- Guides a robot's control cable out of the top of a hollow mast.
- Mast: 16 mm outside, bored to 13.3 mm for a depth of 13 mm.
- Cable: 3 mm, with a soft plastic sheath. It runs in and out at up to 1.7 m/s and pulls with up to 48 N, to any side and down toward the ground.
- The cable should bend on a centre radius of 9 mm where there is room.
- A 10 mm plug is fixed to the cable's end. For a cable change, guide and cable must come out of the mast together, by hand.
- The guide should be slim, so that nothing hangs up on it.
- Sun, rain and grit.
- 30 a year, plus spares.

The sheath must slide without being cut, so the guide is turned from acetal, which is slippery and needs no grease. Natural acetal turns chalky and cracks in the sun, so this is a black, UV-stabilised grade. The bore is 4 mm: the cable runs freely, but the plug cannot pass, and the guide therefore stays on its cable.

A shank pressed in, 0.08 mm over the mast's bore, holds, but no hand frees it: the squeezed acetal presses on the bore with about 18 MPa, and 18 MPa x 450 mm² x 0.2 of friction = 1600 N. Even if knurl and creep take three quarters of that, 400 N is left. The shank is therefore plain, 13.1 mm across and 12 mm long, with a groove halfway along, 10 mm across its floor and 2.6 mm wide, for a 10 x 2 mm O-ring. A 0.3 mm chamfer in the bore's mouth leads the ring in. The bore squeezes it to (13.3 - 10) / 2 = 1.65 mm, so that it presses with about 1 N/mm, and 1 N/mm x 42 mm x 0.7 of friction = about 30 N. That is enough to hold the guide, since a cable that bends over the nose presses it into the mast, and a hand can overcome it. The nose is as wide as the mast, 16 mm, and rests on the mast's end.

Both mouths are rounded to 3 mm. The cable then bends on 3 + 1.5 = 4.5 mm, half of what it should have. A wide bell would cure this but would not be slim. I accept the small radius and treat the cable as a wearing part.

On its way down to the ground, the cable also bends over the outer edge. A slimmer nose has room for only a 1 mm round there, and the cable bends on 1 + 1.5 = 2.5 mm. That is too sharp. The nose therefore keeps the mast's 16 mm over its whole length, and its outer edge is rounded to 3 mm like the mouth. The face is (16 - 4) / 2 = 6 mm wide, which just holds both rounds, and the cable bends on 4.5 mm throughout.

The model, in FreeCAD:

```python
"""Mast tip. Guides the tether, and stays on it: it pulls out of the mast, whose bore passes the tether's plug. Black, UV-stabilised acetal. The O-ring on its shank is not drawn."""

import math
import FreeCAD as App
import Part
from FreeCAD import Vector

MAST_D = 16
MAST_BORE = 13.3
TIP_BORE, TIP_ENDS, TIP_ROUND = 4, (-12, 20), 3  # the tether runs over rounded mouths and a rounded outer edge
RING_FLOOR, RING_GROOVE_W = 10, 2.6  # groove for an O-ring 10 x 2: diameter of its floor, width


def round_edge(start, centre, end):
    """A quarter round of TIP_ROUND, through points (radius, z)."""
    a, c, b = [Vector(u, 0, z) for u, z in (start, centre, end)]
    middle = c + (a + b - c * 2) * math.sqrt(0.5)
    return Part.Arc(a, middle, b).toShape()


r, bore, nose, (low, high) = MAST_BORE / 2 - 0.1, TIP_BORE / 2, MAST_D / 2, TIP_ENDS
floor, start, end = RING_FLOOR / 2, (low - RING_GROOVE_W) / 2, (low + RING_GROOVE_W) / 2
mouth, rim = bore + TIP_ROUND, nose - TIP_ROUND
bottom, top = low + TIP_ROUND, high - TIP_ROUND

# half section (radius, z), turned about z
outside = Part.makePolygon([Vector(u, 0, z) for u, z in [
    (mouth, low), (r - 0.5, low), (r, low + 1), (r, start), (floor, start),
    (floor, end), (r, end), (r, 0), (nose, 0), (nose, top)]])
# the nose's two rounds meet, so they are drawn in the section, and stay two faces
section = Part.Wire(outside.Edges + [
    round_edge((nose, top), (rim, top), (rim, high)),
    round_edge((mouth, high), (mouth, top), (bore, top)),
    Part.LineSegment(Vector(bore, 0, top), Vector(bore, 0, bottom)).toShape(),
    round_edge((bore, bottom), (mouth, bottom), (mouth, low)),
])

result = Part.Face(section).revolve(Vector(0, 0, 0), Vector(0, 0, 1), 360)
Part.show(result)
```
